- One half of a robot's hollow upper arm, on the side away from the drives' outputs.
- Datum: the shoulder axis and the arm's mid-plane; x runs along the beam.
- Shoulder: bearing 6802 (24 mm outside) between 35.5 and 40.5 mm from the mid-plane. The drive and its plate, 58 mm across, reach 35 mm.
- A fixed 5 mm pin, 24 mm from the axis and out to 37.5 mm, must stop the arm when it stands 5.2° from x, toward +y.
- Elbow at (279.8, 54.4). The forearm's head turns there, out to 40 mm, and swings through the +y side.
- Inner spine, face at 4 mm: M4 screws at (88, 7.5), (135, 7.5), (180, 7.5), (247, 28); 4 mm dowels at (111, 7.5), (206, 7.5).
- Snap-on caps cover both joints. A flat cable runs inside from shoulder to elbow.
- Near the shoulder, the folded wrist passes beyond y = 45.
- Both halves together carry 40 N m. 1,500 a year.

This is a large, thin, hollow shape with bosses, needed 1,500 times a year, so it is die-cast in A380. Walls are 3 mm and the sides have 1.5° of draft. Only what must fit is machined.

The beam is 42 mm deep. At each end it widens into a cheek that reaches 46 mm from the mid-plane, past the shoulder's bearing and the forearm's head.

The half stops 0.1 mm short of the mid-plane. It therefore clamps on the spine, at bosses milled to 4 mm, and not on the other half. The dowel hole at (111, 7.5) is reamed to 4.02 mm so that it slips on. The one at (206, 7.5) is a milled slot, 4.02 mm wide and 4.2 mm long in x. With a second round hole the half might not go on: a 4 mm m6 dowel leaves about 0.01 mm of play, and the spacing of two round holes 95 mm apart can be out by 0.03 mm in the spine alone. Along the slot the dowel has about 0.19 mm.

The bearing's seat is cut in the cast hub, with a lead-in. A rib on the hub meets the stop pin.

Screw heads sit deep in the bosses, under a recess for a cover strip or under the elbow's cap. Chamfered openings in the cheeks take the caps' hooks, and a slot passes the cable.

The part in build123d (millimetres):

```python
"""Upper arm left. J2 is the shoulder's joint and J3 the elbow's; driven stands for the other half, on the drives' outputs."""

import math
from collections import namedtuple
from functools import cache
from build123d import *

UPPER_ARM = 285
DOG_LEG = 11                                    # between the upper arm's beam and the line from J2 to J3
FOLDED_J2 = 172.2
REST_J2 = -2
RING_FIT = 0.01
EDGE = 0.3
DOWEL_PLAY = 0.02
DOWEL_SLOT = 4.2                                # length in x of the second dowel's slot, which takes up errors in the spacing
DRAFT = 1.5
STOCK = 0.5
SEAM = 0.1
PITCH = {2: 0.4, 2.5: 0.45, 3: 0.5, 4: 0.7, 5: 0.8, 12: 0.75}
CLEAR = {2: 2.2, 2.5: 2.7, 3: 3.4, 4: 4.5, 5: 5.5}
HOUSING_L = 40
COVER_L = 7
STAGE = 13
OUTPUT_Z = 1
PILOT_R = 5
BOLT_R = 13.5
MODULE = 0.4
Stage = namedtuple("Stage", "sun planet width")
FAST, SLOW = Stage(12, 48, 5), Stage(18, 45, 7)          # 10:1 and 7:1
PIN_D = 4
PIN_Z = 3.9
LARGE_L = HOUSING_L + STAGE + COVER_L
SLOT = (10, 3.6)
SLOT_DEPTH = 9
ARM_SLOT_X = 36.5
DRUM = LARGE_L / 2                                                  # J2 and J3 reach so far to each side
IDLER_R = 12
IDLER_W = 5
REST_PIN_D = 5
REST_PIN_R = 24
REST_PIN_AT = 90
REST_RIB_W = 6
ELBOW = (UPPER_ARM * math.cos(math.radians(DOG_LEG)), UPPER_ARM * math.sin(math.radians(DOG_LEG)))
BEAM, BEVEL_Y, BEVEL_Z, ARM_WALL = 21, -7.5, 14.5, 3
CHEEK_R = 31.5
CHEEK_Z = 46
CHEEK_RIM = 2.2
KNEE_FRONT, KNEE_REAR, CHIN, HEEL, NECK_Z = (216, 21), (236, -21), (237, 43), (290, 17), 28
BLEND, UPPER_BLENDS = 3, [(147, -21, 15), (252, 8, 29), (258, -5, 22), (51, -20, 29), (231, 25, 28), (241, 45, 36), (282, 13, 36), (236, -20, 15)]      # and the creases that it rounds
RAMP_X, RAMP_L, CHEEK_CORNER, CHEEK_SLOPE = 205, 13, (235, 18), 10
FLARE_R, FORK_X, FORK_Z, SHOULDER_WEB = (43, 65), 34, 38, 3.5
ELBOW_Z, ELBOW_WEB, ELBOW_CLEAR_R, ELBOW_OPEN_R = 40.5, 2.5, 32, 22
CUP_R, CUP_BORE_R, CUP_FLOOR, IDLER_HUB_R, SHOULDER_IDLER_Z = 19, 16.6, 4, 15.5, 35.5
ARM_STRIP, STRIP_T = [(76, -1), (187, -1), (196, 16), (76, 16)], 0.8
ARM_SCREWS, ARM_DOWELS = [(88, 7.5), (135, 7.5), (180, 7.5), (247, 28)], [(111, 7.5), (206, 7.5)]
SPINE_Z = 4
ARM_SEAT_Z = 10.5
SHOULDER_HOOKS = [(-24, 0), (32, 10), (32, -10)]
HOOK_HOLE = 5
CATCH = 1.2


def polar(r, degrees, about=(0, 0)):
    return about[0] + r * math.cos(math.radians(degrees)), about[1] + r * math.sin(math.radians(degrees))


def lean(height, degrees=DRAFT):
    return height * math.tan(math.radians(degrees))


def orbit(stage):
    return MODULE * (stage.sun + stage.planet) / 2


def outline(points, radius=0, plane=Plane.XY, inset=0):
    """A polygon, drawn in by inset, with its corners rounded."""
    with BuildSketch() as sketch:
        Polygon(*points, align=None)
        if inset:
            offset(amount=-inset, kind=Kind.INTERSECTION)
        if radius:
            fillet(sketch.vertices(), radius)
    face = sketch.face()
    return plane * (face if face.normal_at().Z > 0 else -face)


def section(points):
    """The half section (r, z) of a round piece."""
    return outline(points, plane=Plane.XZ)


def slot(x=0, grown=0):
    with BuildSketch() as sketch:
        with Locations((x, 0)):
            SlotOverall(SLOT[0] + 2 * grown, SLOT[1] + 2 * grown, rotation=90)
    return sketch.face()


def facet(a, b, c, inset=0):
    """The plane through three points, facing up, sunk by inset."""
    normal = (Vector(b) - Vector(a)).cross(Vector(c) - Vector(a)).normalized()
    return Plane(a, z_dir=normal if normal.Z > 0 else -normal).offset(-inset)


def faceted(*planes):
    """All that lies under the planes."""
    with BuildPart() as block:
        Box(800, 300, 140)
        for plane in planes:
            split(bisect_by=plane, keep=Keep.BOTTOM)
    return block.part


Bore = namedtuple("Bore", "at along d depth tap thread sink ream flat", defaults=(0, 0, 0, 0, False))
UP, DOWN = (0, 0, 1), (0, 0, -1)


def tapped(at, along, size, length, through=False):
    drill = round(size - PITCH[size], 2 if size < 4 else 1)
    return Bore(at, along, drill, length + (4 if through else 2) * PITCH[size] + 0.3 * drill, size, length + 2 * PITCH[size] * through)


def passing(at, along, d, length, sink=0):
    return Bore(at, along, d, length + 0.3 * d + 0.5, sink=sink)


def reamed(at, along, d, length, lead=EDGE):
    return Bore(at, along, round(d - (0.2 if d < 13 else 0.5), 1), length + 0.3 * d + 1.5, sink=lead and round(d + 2 * lead, 1), ream=d)


def counterbore(at, along, d, depth):
    return Bore(at, along, d, depth, flat=True)


def drill(bores):
    """Cuts the holes out of the piece that is being built."""
    tools = []
    for b in bores:
        r = (b.ream or b.d) / 2
        wall = [(b.tap / 2, b.thread), (r, b.thread)] if b.tap else []
        top = b.tap / 2 or r
        mouth = [(b.sink / 2, 0), (top, b.sink / 2 - top)] if b.sink else []
        start = b.sink / 2 or top
        profile = [(0, -1), (start, -1), *mouth, *wall, (r, b.depth - 0.6 * r * (not b.flat)), (0, b.depth)]
        tools.append(Plane(b.at, z_dir=b.along) * Solid.revolve(section(profile), 360, Axis.Z))
    add(tools, mode=Mode.SUBTRACT)


def output_holes(face, length, stage, seat=0):
    """What a link needs to sit on a drive's output: six M3, three dowels and the pilot. Blind floors shut the output planets' pins in."""
    bolts = [polar(BOLT_R, a) for a in range(30, 360, 60)]
    z, along = (face + length, DOWN) if seat else (face, UP)
    pin = passing(None, UP, PIN_D + 0.1, length if stage is FAST else PIN_Z - OUTPUT_Z - EDGE, sink=PIN_D + 0.7)
    return [*(counterbore((*p, z), along, 6, seat) for p in bolts if seat), *(passing((*p, z), along, CLEAR[3], length) for p in bolts),
            *(pin._replace(at=(*polar(orbit(stage), a), face)) for a in (0, 120, 240)), reamed((0, 0, face), UP, 2 * PILOT_R, length)]


def harness_slot(x, top):
    return sunk(slot(x), top - SLOT_DEPTH, SLOT_DEPTH + 0.5, 1)


def tangent(point, centre, radius, side):
    """Where a line from point touches a circle."""
    dx, dy = point[0] - centre[0], point[1] - centre[1]
    return polar(radius, math.degrees(math.atan2(dy, dx) + side * math.acos(radius / math.hypot(dx, dy))), centre)


CHEEK_TOP_R = CHEEK_R - 0.5
CHEEK_FRONT = tangent(CHEEK_CORNER, ELBOW, CHEEK_TOP_R + 0.6, -1)


def upper_outline(wall):
    grown = lean(CHEEK_Z / 2)
    jaw = (CHIN[0] + 0.6 * (CHIN[0] - KNEE_FRONT[0]), CHIN[1] + 0.6 * (CHIN[1] - KNEE_FRONT[1]))
    with BuildSketch() as sketch:
        Polygon((0, -BEAM), KNEE_REAR, HEEL, tangent(HEEL, ELBOW, CHEEK_R + grown, 1), ELBOW, jaw, KNEE_FRONT, (0, BEAM), align=None)
        with Locations((0, 0), ELBOW):
            Circle(CHEEK_R + grown)
        near = lambda p, within=0.1: [v for v in sketch.vertices() if math.dist((v.X, v.Y), p) < within]
        fillet(near((24, BEAM), 2) + near((24, -BEAM), 2), 25)
        fillet(near(KNEE_REAR) + near(HEEL), 14)
        if wall:
            offset(amount=-wall)
    return sketch.face()


def edges_near(part, points):
    return [part.edges().sort_by(lambda e: (e.position_at(0.5) - Vector(p)).length)[0] for p in points]


@cache
def upper_form(wall=0):
    """The faceted skin of one half; with wall, the room inside."""
    bevel = facet((0, -BEAM, BEVEL_Z), (100, -BEAM, BEVEL_Z), (0, BEVEL_Y, BEAM), wall)
    slant = math.degrees(math.atan2(BEAM - BEVEL_Y, KNEE_FRONT[0] - RAMP_X)) - 90
    knee = (KNEE_FRONT[0] + 0.2, KNEE_FRONT[1] - lean(BEAM))
    ramp = facet((RAMP_X, BEVEL_Y, BEAM), (*knee, BEAM), (*polar(RAMP_L, slant, knee), NECK_Z), wall)
    below = facet((*CHEEK_CORNER, CHEEK_Z), (*polar(50, 0, CHEEK_CORNER), CHEEK_Z), (*polar(CHEEK_SLOPE, -90, CHEEK_CORNER), NECK_Z), wall)
    ahead = facet((*CHEEK_CORNER, CHEEK_Z), (*CHEEK_FRONT, CHEEK_Z), (*CHIN, NECK_Z), wall)
    near, far = (r - 1.35 * wall for r in FLARE_R)
    run = (far - near) / (CHEEK_Z - BEAM)
    with BuildPart() as flare:
        revolve(section([(0, -5), (far + run * (BEAM + 5), -5), (near, CHEEK_Z), (0, CHEEK_Z)]), Axis.Z)
        split(bisect_by=facet((FLARE_R[1], BEVEL_Y, BEAM), (FLARE_R[1] - 3, -BEAM, BEVEL_Z), (FLARE_R[0] - 5, -BEAM, CHEEK_Z), wall),
              keep=Keep.BOTTOM)
    with BuildPart() as beam:
        add(faceted(bevel, Plane.XY.offset(BEAM - wall), Plane((0, BEAM + 0.05 - wall, 0), z_dir=(0, 1, lean(1)))))
        fillet([e for e in beam.edges().filter_by(Axis.X) if e.center().Z > BEAM - wall - 0.1], BLEND - wall / 2)
    with BuildPart() as roof:
        add(beam.part)
        add(faceted(bevel, ramp, Plane.XY.offset(NECK_Z + 3 - wall), Plane((ELBOW[0] + 2, 0, 0), z_dir=(1, 0, 0.1))))
        add(faceted(below, ahead, Plane.XY.offset(ELBOW_Z if wall else CHEEK_Z)))
        add(flare.part)
    with BuildPart() as part:
        extrude(upper_outline(wall), amount=CHEEK_Z + 1, dir=UP, taper=DRAFT)
        add(roof.part, mode=Mode.INTERSECT)
        if not wall:
            fillet(edges_near(part, UPPER_BLENDS), BLEND - 1)
    return part.part


def cone(at, low, high, r, way=1, degrees=DRAFT):
    """A drafted boss or core, of radius r at low, that widens upward (way 1) or downward (-1)."""
    return Solid.make_cone(r, r + way * lean(high - low, degrees), high - low, Plane((*at, low)))


def shoulder_cap_outline(inset=0):
    rim = CHEEK_RIM + inset
    r = CHEEK_TOP_R - rim
    with BuildSketch() as sketch:
        Rectangle(60, 2 * (BEAM - lean(CHEEK_Z) - rim), align=(Align.MIN, Align.CENTER))
        Circle(FLARE_R[0] - rim, mode=Mode.INTERSECT)
        Circle(r)
        fillet([v for v in sketch.vertices() if 10 < v.X < r], 18 + inset)
        fillet([v for v in sketch.vertices() if v.X > 33 and abs(v.Y) > 5], 4.5 - inset)
    return sketch.face()


def elbow_cap_outline(inset=0):
    """A teardrop round J3."""
    r = CHEEK_TOP_R - CHEEK_RIM
    corner, heel = (CHEEK_CORNER[0] + 3.4, CHEEK_CORNER[1] + CHEEK_RIM), (HEEL[0] - 2, CHEEK_CORNER[1] + CHEEK_RIM)
    with BuildSketch() as sketch:
        Polygon(corner, heel, tangent(heel, ELBOW, r, 1), ELBOW, tangent(corner, ELBOW, r, -1), align=None)
        with Locations(ELBOW):
            Circle(r)
        fillet([v for v in sketch.vertices() if v.Y < corner[1] + 0.1], 4)
        if inset:
            offset(amount=-inset)
    return sketch.face()


def sunk(face, floor, depth, degrees=3):
    """A drafted recess over an outline that holds at its floor."""
    return Solid.extrude_taper(Pos(0, 0, floor) * face, (0, 0, depth), -degrees)


def beam_angle(j2):
    """Of the upper arm's x, from straight down toward the robot's back; REST_PIN_AT is measured in the same way."""
    return 270 - FOLDED_J2 - DOG_LEG + j2


def rest_rib():
    """On the left half's hub; it lies on the rear plate's pin when the arm rests."""
    near, far, low, high = IDLER_R + 1, REST_PIN_R + 3.5, REST_PIN_D / 2, REST_PIN_D / 2 + REST_RIB_W
    face = Rot(0, 0, REST_PIN_AT - beam_angle(REST_J2)) * outline([(near, low), (far, low), (far, high), (near, high)], 1.5)
    return sunk(face, SHOULDER_IDLER_Z + 0.2, FORK_Z - SHOULDER_IDLER_Z, DRAFT)


@cache
def upper_room(driven):
    """What the die's core forms: the hollow, and the gaps for the shoulder and the forearm."""
    swept = [CHIN, polar(ELBOW_CLEAR_R - 1, 210, ELBOW), polar(ELBOW_CLEAR_R - 1, -76, ELBOW), polar(60, -84, ELBOW), (340, 0), (340, 110),
             (215, 110), (215, CHIN[1] + 3)]
    with BuildPart() as part:
        add(upper_form(ARM_WALL))
        with Locations((0, 0, FORK_Z + 10)):
            Box(200, 100, 20, mode=Mode.SUBTRACT)
        extrude(outline([(-70, -8), (FORK_X + 0.6, -8), (FORK_X - 0.6, FORK_Z), (-70, FORK_Z)], 5, Plane.XZ), amount=60, both=True)
        extrude(outline(swept), amount=ELBOW_Z, taper=DRAFT)
        add(cone(ELBOW, 0, ELBOW_Z, ELBOW_CLEAR_R, -1))
        add(cone(ELBOW, ELBOW_Z, ELBOW_Z + CATCH, ELBOW_OPEN_R + CATCH, -1, 45))
        add([cone(p, SPINE_Z - STOCK, CHEEK_Z, 5.8) for p in ARM_SCREWS] + [cone(p, SPINE_Z - STOCK, CHEEK_Z, 3.3) for p in ARM_DOWELS],
            mode=Mode.SUBTRACT)
        if driven:
            add(cone((0, 0), DRUM + OUTPUT_Z - STOCK, CHEEK_Z, CUP_R, degrees=3), mode=Mode.SUBTRACT)
        else:
            add([cone((0, 0), SHOULDER_IDLER_Z - STOCK, CHEEK_Z, IDLER_HUB_R, degrees=3), rest_rib()], mode=Mode.SUBTRACT)
            add(cone((0, 0), SHOULDER_IDLER_Z - 1, SHOULDER_IDLER_Z + IDLER_W - STOCK, IDLER_R - 0.4, -1, 3))
    return part.part


@cache
def upper_casting(driven):
    floor = FORK_Z + SHOULDER_WEB
    with BuildPart() as part:
        add(upper_form())
        split(bisect_by=Plane.XY.offset(SEAM))
        add(upper_room(driven), mode=Mode.SUBTRACT)
        add([sunk(shoulder_cap_outline(0.2), floor, 5), sunk(elbow_cap_outline(0.2), ELBOW_Z + ELBOW_WEB, 4),
             sunk(outline(ARM_STRIP, 3), BEAM - STRIP_T, 1)], mode=Mode.SUBTRACT)
        add([cone(ELBOW, ELBOW_Z + CATCH, CHEEK_Z, ELBOW_OPEN_R, degrees=3),
             *(cone(p, ARM_SEAT_Z, CHEEK_Z if p[0] > RAMP_X else BEAM + 1, 3.8) for p in ARM_SCREWS)], mode=Mode.SUBTRACT)
        if driven:
            add(cone((0, 0), DRUM + OUTPUT_Z + CUP_FLOOR, CHEEK_Z, CUP_BORE_R, degrees=3), mode=Mode.SUBTRACT)
        else:
            add([cone((0, 0), floor - 2, CHEEK_Z, IDLER_R - 1.5, degrees=3), harness_slot(ARM_SLOT_X, floor)], mode=Mode.SUBTRACT)
    return part.part


def upper_holes(driven):
    """All are drilled from the inside."""
    length = ARM_SEAT_Z - SPINE_Z
    holes = [*(passing((*p, FORK_Z), UP, HOOK_HOLE, SHOULDER_WEB, sink=HOOK_HOLE + 2 * CATCH) for p in SHOULDER_HOOKS),
             reamed((*ARM_DOWELS[0], SPINE_Z), UP, 4 + DOWEL_PLAY, 6),
             passing((*ARM_DOWELS[1], SPINE_Z), UP, 3.8, 6, sink=5)]       # then milled out to a slot
    if driven:
        return [*holes, *(tapped((*p, SPINE_Z), UP, 4, length, True) for p in ARM_SCREWS), *output_holes(DRUM + OUTPUT_Z, CUP_FLOOR, SLOW)]
    return holes + [passing((*p, SPINE_Z), UP, CLEAR[4], length) for p in ARM_SCREWS]


def idler_seat(z):
    """The hub's face and the seat of a ball bearing 6802, with its lead-in."""
    r = IDLER_R - RING_FIT / 2
    return section([(0, 0), (IDLER_HUB_R + 1, 0), (IDLER_HUB_R + 1, z), (r + STOCK, z), (r, z + STOCK), (r, z + IDLER_W), (0, z + IDLER_W)])


driven = False

with BuildPart() as part:
    add(upper_casting(driven))
    add([Solid.make_cylinder(6.2, SPINE_Z, Plane((*p, 0))) for p in ARM_SCREWS + ARM_DOWELS], mode=Mode.SUBTRACT)
    if driven:
        add(Solid.make_cylinder(CUP_R + 1, DRUM + OUTPUT_Z), mode=Mode.SUBTRACT)
    else:
        revolve(idler_seat(SHOULDER_IDLER_Z), Axis.Z, mode=Mode.SUBTRACT)
    drill(upper_holes(driven))
    with BuildSketch(Plane.XY.offset(SPINE_Z)):       # the second dowel's slot, with the corners of a 3 mm cutter
        with Locations(ARM_DOWELS[1]):
            RectangleRounded(DOWEL_SLOT, 4 + DOWEL_PLAY, 1.5)
    extrude(amount=6, mode=Mode.SUBTRACT)
    if driven:
        mirror(about=Plane.XY, mode=Mode.REPLACE)

result = part.part
```
